A shear's heavy arm must not drop when the user lets go. We need a spring to balance it about its pivot.

Seen from the front with the arm at zero, x right and y up from the pivot, in mm: a 19 mm pin on the arm stands at (−42.5, 45), and a 19 mm post on the fixed bed at (122, −42.5). Behind the arm's back face, the pivot shaft continues as a 44.45 mm cylinder, 84 long. The pin's free neck is 9 long from that face. The post reaches 92 behind it.

The arm moves from 8 degrees above zero to 27 below. Its weight gives 21 N m at the top and 32 N m at the bottom. Spring torque should be 1.0 to 1.5 times that throughout. For fitting, the arm can be swung well above its working range. 1,000 a year, dry indoor use.

The shaft's tail is a ready-made arbor, so a torsion spring fits round it, with a straight leg to the pin and another to the post. It winds tighter as the arm goes down, and its torque rises with the arm's.

I use 7.94 mm spring steel wire at 58 mm mean diameter, with 8.25 turns. That is the spring as wound with the arm at zero, and the part is drawn so. It must be coiled to its free shape: 8.09 turns at 59.1 mm mean diameter, with the arm's leg 57 degrees further counterclockwise than drawn, seen from the front. The rate is about 0.45 N m per degree. The spring is slack with the arm 57 degrees above zero, so it is wound 49 degrees at the top and 84 at the bottom. That gives 22 and 38 N m, or 1.0 to 1.2 times the weight. The stress peaks at about 855 MPa at the inside of the coil; fatigue life is to be tested.

The 50 mm bore leaves room to tighten on the arbor. A pitch of 8.5 mm leaves about 0.6 mm between coils, so they don't rub. Both legs run 12 mm past their contacts.

The part in FreeCAD (millimetres):

```python
"""Return spring, drawn as wound with the arm at zero, not in its free shape.
A left-hand coil that runs from the arm's leg on z = 0 towards -z, to the bed's leg."""

import FreeCAD as App
import Part
from FreeCAD import Vector

WIRE, COIL_R, COIL_PITCH, COIL_TURNS = 7.938, 29, 8.5, 8.25
ARM_LEG, BED_LEG, LEG_OVER = 45, 122, 12

path = Part.makeHelix(COIL_PITCH, COIL_PITCH / 4, COIL_R, 0, True)
profile = Part.Wire(Part.makeCircle(WIRE / 2, Vector(COIL_R, 0, 0), Vector(0, -1, 0)))
quarter = path.makePipeShell([profile], True, True)

quarters = []
for n in range(1, int(4 * COIL_TURNS) + 1):
    place = App.Placement(Vector(0, 0, -n * COIL_PITCH / 4), App.Rotation(Vector(0, 0, 1), 90 * n + 180))
    quarters.append(quarter.transformed(place.toMatrix()))
spring = quarters[0].multiFuse(quarters[1:])

ends = sorted([f for f in spring.Faces if isinstance(f.Surface, Part.Plane)], key=lambda f: f.CenterOfMass.z)
legs = []
for end, leg, direction in zip(ends, (BED_LEG, ARM_LEG), (Vector(1, 0, 0), Vector(0, 1, 0))):
    legs.append(end.extrude(direction * (leg + LEG_OVER)))
spring = spring.multiFuse(legs)

result = spring
Part.show(result)
```
